- Caps a robot's neck spindle, under the gear that turns it. 10,000 a year.
- Datum: the spindle's end face, heights upward, mm.
- Spindle: 17 outside, bore 12; holes for 2.2 screws 6.1 fore and aft, in 4.4 bosses that stand into the bore; slot in its right wall, 3.6 wide at the mouth, narrowing 5° a side, 5.5 deep.
- Gear: loose on the spindle, underside at 8.4, six radial grooves 0.8 deep with 30° flanks, radius 9.9 to 13.8. A spring presses it down with 27 N, plus 4.6 N/mm. It must slip at about 0.4 N m, greased.
- Cover: underside at 7.5, 29.2 hole round the ring. Its two stops, radius 15.7 to 19.3, reach down to 4.8, and must end the turn at 95° each way; their faces allow for a 4 wide lug pointing left.
- Optical switch on the right: slot at 0.9 to 4.9, radius 15.6 to 19.5; to be covered in one half of the turn only.
- Plugs of 7.8 × 4.5 and 9 × 2.8 pass through.
- When the robot is lifted by its handle, with up to 37 N, its body hangs on this part through gear and spring.

Four jobs meet at the spindle's end: clutch, stop, position mark and retainer. One glass-filled nylon moulding does them all.

Six ridges, 0.8 mm high with 30° flanks, fit the gear's grooves. At their tops the spring gives 31 N. With greased friction of 0.15 the ramps need 31 × 12 × tan 38.5° = 0.30 N m, and rubbing at the spring and spindle brings it to about 0.4.

A socket takes the spindle's end. A key with the slot's 5° taper is drawn in by the two screws, and wedges tight so that the joint has no play. A key just as wide as the slot, 3.6 mm at the spindle's end face, where the floor stops the ring, would stay loose if it were moulded any narrower. So the key is 0.06 mm wider at the same taper, and its fit in the slot is held to ±0.05 mm. It then wedges while the floor is still short of the spindle, by 0.11 / (2 × tan 5°) = 0.6 mm at most. The ring may sit that much lower but no higher, since its lug has only 0.4 mm under the cover. The spring loses up to 0.6 × 4.6 = 3 N of its 31, so the clutch slips at 0.36 N m at the least. The screws also carry the lifted body: 37 / 2 = 19 N each, under 1 MPa over 5 mm of thread. The floor is open between the screws, with rounded edges, for the plugs and cables.

The lug is 4 mm wide. At 0.4 N m it meets a stop with 0.4 / 0.0171 = 23 N, about 6 MPa at its root. That is the motor's push; a hand that turns the head against the stop bypasses the clutch. 40 N at 75 mm is 3 N m, which puts 175 N on the lug and about 45 MPa at its root, under half of what this nylon bears. A vane 1.6 mm thick runs round 100° at 18.5 mm radius and passes below the stops. Its edge marks the centre, and its presence tells left from right.

The part in CadQuery (millimetres):

```python
"""Clutch ring. Caps the spindle; its two screws draw up the spring, and draw its key into the spindle's slot.

The spindle's end face, the brief's datum, is at z = 53 here; x points right and y aft.
The ring is drawn with its floor on that face; once wedged, it sits up to 0.6 lower.

Its vane covers the home switch through one half of the turn: the switch tells left from right, and the vane's edge is the centre."""

import math
import cadquery as cq

DRAFT = 0.6
WALL = 2
BOSS = 4.4
CLEAR = 2.5
BEARING_BORE = 17
SPINDLE_END = 53
SPINDLE_BORE = 12
BORE_EDGE = 0.8
CLUTCH_SCREWS, KEY_W, KEY_H, KEY_TAPER = [(0, 6.1), (0, -6.1)], 3.66, 5, 5  # the slot is 3.6 wide, so the key wedges before the floor stops the ring
COVER_Z = 60.5
CLUTCH_Z, CLUTCH_D, DETENTS, DETENT, YAW_RAMP = 61.4, 28, 6, 0.8, 30
VANE_Z, VANE_T, VANE_R, VANE_ARC = 55.6, 1.6, 18.5, 100
STOP_W = 4


def slope(length, draft=DRAFT):
    return length * math.tan(math.radians(draft))


def rib(at, width, thick, length, draft=DRAFT):
    """A drafted rib, width by thick at its root."""
    less = 2 * slope(length, draft)
    return (
        cq.Workplane("XY", origin=at)
        .rect(width, thick)
        .workplane(offset=length)
        .rect(width - less, thick - less)
        .loft(ruled=True)
    )


def turned(points):
    """The solid of revolution about z of a profile of (radius, height)."""
    return cq.Workplane("XZ").polyline(points).close().revolve(360, (0, 0, 0), (0, 1, 0))


def ridge(start, length, ramp):
    """A clutch ridge whose flanks rise at the angle ramp."""
    top = 0.4
    foot = top + (DETENT + 0.3) / math.tan(math.radians(ramp))
    return (
        cq.Workplane("YZ", origin=(start, 0, CLUTCH_Z))
        .polyline([(-foot, -0.3), (foot, -0.3), (top, DETENT), (-top, DETENT)])
        .close()
        .extrude(length)
    )


def taper_key(outer, high):
    """The wedge of the clutch ring, with the taper of its slot in the end of the spindle."""
    top = KEY_W / 2 - slope(high, KEY_TAPER)
    return (
        cq.Workplane("YZ", origin=(SPINDLE_BORE / 2 - 0.3, 0, SPINDLE_END))
        .polyline([(-KEY_W / 2, 0), (KEY_W / 2, 0), (top, high), (-top, high)])
        .close()
        .extrude(outer - SPINDLE_BORE / 2 + 0.3)
    )


def clutch_socket():
    r = BEARING_BORE / 2 + 0.05
    return turned([(0, SPINDLE_END), (r, SPINDLE_END), (r + 0.08, CLUTCH_Z - 0.5), (r + 0.6, CLUTCH_Z), (0, CLUTCH_Z)])


outer, seat, floor = CLUTCH_D / 2, CLUTCH_Z - WALL, SPINDLE_END - WALL

clutch = turned([(0, floor), (10.2, floor), (10.35, seat), (12.3, seat), (12.4, VANE_Z), (outer, VANE_Z), (outer - 0.1, CLUTCH_Z), (0, CLUTCH_Z)])

vane = (
    cq.Workplane("XZ")
    .moveTo(outer - 1, VANE_Z)
    .rect(VANE_R - outer + 1, VANE_T, centered=False)
    .revolve(VANE_ARC, (0, 0, 0), (0, -1, 0))
)
stop = rib((0.5 - (outer + VANE_R) / 2, 0, VANE_Z), VANE_R - outer + 1, STOP_W, COVER_Z - 0.4 - VANE_Z)
clutch = clutch.union(vane).union(stop)

detent = ridge(10.3, 3.3, YAW_RAMP)
for k in range(DETENTS):
    clutch = clutch.union(detent.rotate((0, 0, 0), (0, 0, 1), 360 * k / DETENTS))

clutch = clutch.cut(clutch_socket())

way = (
    cq.Sketch()
    .circle(SPINDLE_BORE / 2 - 0.35)
    .push(CLUTCH_SCREWS)
    .circle(BOSS / 2 + 0.1, mode="s")
    .reset()
    .vertices("<Y or >Y")
    .fillet(1)
    .reset()
)
clutch = clutch.cut(cq.Workplane("XY", origin=(0, 0, floor)).placeSketch(way).extrude(WALL))
clutch = clutch.faces("<Z").edges().filter(lambda e: e.radius() < 10).fillet(BORE_EDGE - 0.2)

clutch = clutch.union(taper_key(BEARING_BORE / 2 + 0.5, KEY_H))
clutch = clutch.cut(
    cq.Workplane("XY", origin=(0, 0, floor)).pushPoints(CLUTCH_SCREWS).circle(CLEAR / 2).extrude(WALL)
)

result = clutch
```
